In a small toy gearbox the motor stands at a right angle to all the other shafts. This gear turns the corner and passes the drive on, at 3.75 to 1 from the motor.

It runs on a 2 mm steel pin. Measure along the pin from the motor shaft's axis, which crosses it. The motor's pinion has 8 teeth of module 0.5; it is 5.1 mm across the tips and 3.05 at the roots, and its teeth reach from 5.8 to 9.8 mm from the pin's axis. The next wheel is a spur gear with 30 teeth of module 0.5, profile shift −0.3, with its axis 10.5 mm away. It lies between −0.7 and +1.1 mm and needs 2.5 to 1. The case leaves room from −1.3 to +4.2 mm.

The motor gives 1 mN m at most and runs at about 8,000 rpm. The mesh is greased, and the next wheel is nylon. Quantity: 200,000 a year.

3.75 times 8 makes 30 teeth, and they stand on the face of a disc, since the pinion lies across it. They reach from 6.8 to 8.2 mm radius, round the 7.5 mm where both gears run at the same speed. The tips are at 1.7 mm and the roots at 2.8, which clears the pinion by about 0.2 mm at both ends of its teeth. The teeth get thicker at the root toward the outside.

For the next step a 12-tooth pinion is moulded on in one piece. Its shift of +0.3 matches the wheel's −0.3 and keeps the 10.5 mm distance. It runs from −1.1 to +1.5 mm, so it covers the wheel by 0.4 mm on each side.

Loads are small: 3.75 mN m at 3 mm is 1.3 N on a tooth. Acetal wears well against nylon and steel. Both rows of teeth face the same way, so one mould core forms them. The bore is 2.15 mm.

The part in build123d (millimetres):

```python
"""Crown gear."""

import math
from build123d import *

LEAD_IN = 0.3
MODULE, SHIFT, BACKLASH = 0.5, 0.3, 0.08
CROWN_TEETH = 30
PINION_TEETH = 12
CROWN_PINION_FACE = 2.6
GEAR_PIN_D = 2
GEAR_PLAY = 0.15
UPPER_CLUSTER_Y = 1.1
CROWN_TOOTH = [(6.8, 0.3, 0.8), (7.5, 0.46, 1.2), (8.2, 0.36, 1.4)]  # radius, thickness at the tip and at the root
CROWN_TIP, CROWN_ROOT, CROWN_BACK = 1.7, 2.8, 4.1


def polar(r, degrees, centre=(0, 0)):
    return centre[0] + r * math.cos(math.radians(degrees)), centre[1] + r * math.sin(math.radians(degrees))


def swung(point, degrees, about=(0, 0)):
    """A point (x, z), turned about the y axis, anticlockwise as seen from -y."""
    dx, dz = point[0] - about[0], point[1] - about[1]
    return polar(math.hypot(dx, dz), math.degrees(math.atan2(dz, dx)) + degrees, about)


def swing(degrees, about=(0, 0), y=0):
    """The same turn as a placement."""
    x, z = swung((0, 0), degrees, about)
    return Location((x, y, z), (0, -degrees, 0))


def section(points):
    """A face through points; a list of one point is the middle of an arc."""
    edges = []
    for k, point in enumerate(points):
        before, after = points[k - 1], points[(k + 1) % len(points)]
        if isinstance(point, list):
            edges.append(Edge.make_three_point_arc(before, point[0], after))
        elif not isinstance(after, list):
            edges.append(Edge.make_line(point, after))
    return Face(Wire(edges))


def turned(centre, profile):
    """A profile (radius, y) revolved about the y axis through centre."""
    return Solid.revolve(section(profile), 360, Axis.Y).moved(Location((centre[0], 0, centre[1]), (0, 37, 0)))


def pin(centre, d, y0, y1):
    return turned(centre, [(0, y0), (d / 2, y0), (d / 2, y1), (0, y1)])


def funnel(centre, d, mouth, outward, lead=LEAD_IN):
    """The lead-in of a hole whose mouth faces +y (outward 1) or -y (-1)."""
    top, bottom = mouth + outward * 0.1, mouth - outward * (lead + 0.2)
    return turned(centre, [(0, top), (d / 2 + lead + 0.1, top), (d / 2 - 0.2, bottom), (0, bottom)])


def bore(d, y0, y1, lead=LEAD_IN):
    """A through hole on the axis, with a lead-in at each end."""
    return pin((0, 0), d, y0 - 1, y1 + 1).fuse(funnel((0, 0), d, y0, -1, lead), funnel((0, 0), d, y1, 1, lead))


CROWN_PINION_END = UPPER_CLUSTER_Y + 0.4 - CROWN_PINION_FACE


def teeth(count, shift, y0, y1):
    """An involute spur gear about y, with a tooth on +x. Pressure angle 20 degrees."""
    alpha, pitch = math.radians(20), MODULE * count / 2
    base, root, tip = pitch * math.cos(alpha), pitch + MODULE * (shift - 1.25), pitch + MODULE * (shift + (1 if count > 10 else 0.8))
    involute = lambda angle: math.tan(angle) - angle
    half = lambda r: math.degrees((MODULE * (math.pi / 2 + 2 * shift * math.tan(alpha)) - BACKLASH / 2) / (2 * pitch) + involute(alpha) - involute(math.acos(min(base / r, 1))))
    spot = lambda r, angle: (polar(r, angle)[0], y0, polar(r, angle)[1])
    foot, points = max(base, root + 0.1), []
    for k in range(count):
        flank = lambda s: [spot(root, 360 * k / count + s * half(root)), spot(foot, 360 * k / count + s * half(foot)),
                           [spot((foot + tip) / 2, 360 * k / count + s * half((foot + tip) / 2))], spot(tip, 360 * k / count + s * half(tip))]
        points += flank(-1) + flank(1)[::-1]
    return Solid.extrude(section(points), (0, y1 - y0, 0))


tooth = Solid.make_loft([Wire.make_polygon([(r, CROWN_TIP, -tip / 2), (r, CROWN_TIP, tip / 2), (r, CROWN_ROOT, root / 2), (r, CROWN_ROOT + 0.3, root / 2), (r, CROWN_ROOT + 0.3, -root / 2), (r, CROWN_ROOT, -root / 2)]) for r, tip, root in CROWN_TOOTH], ruled=True)
with BuildPart() as gear:
    add([pin((0, 0), 2 * CROWN_TOOTH[-1][0] + 0.2, CROWN_ROOT, CROWN_BACK), teeth(PINION_TEETH, SHIFT, CROWN_PINION_END, UPPER_CLUSTER_Y + 0.4),
         pin((0, 0), 7.5, UPPER_CLUSTER_Y + 0.4, CROWN_ROOT)])
    add([tooth.moved(swing(360 * k / CROWN_TEETH)) for k in range(CROWN_TEETH)])
    add(bore(GEAR_PIN_D + GEAR_PLAY, CROWN_PINION_END, CROWN_BACK), mode=Mode.SUBTRACT)

result = gear.part
```
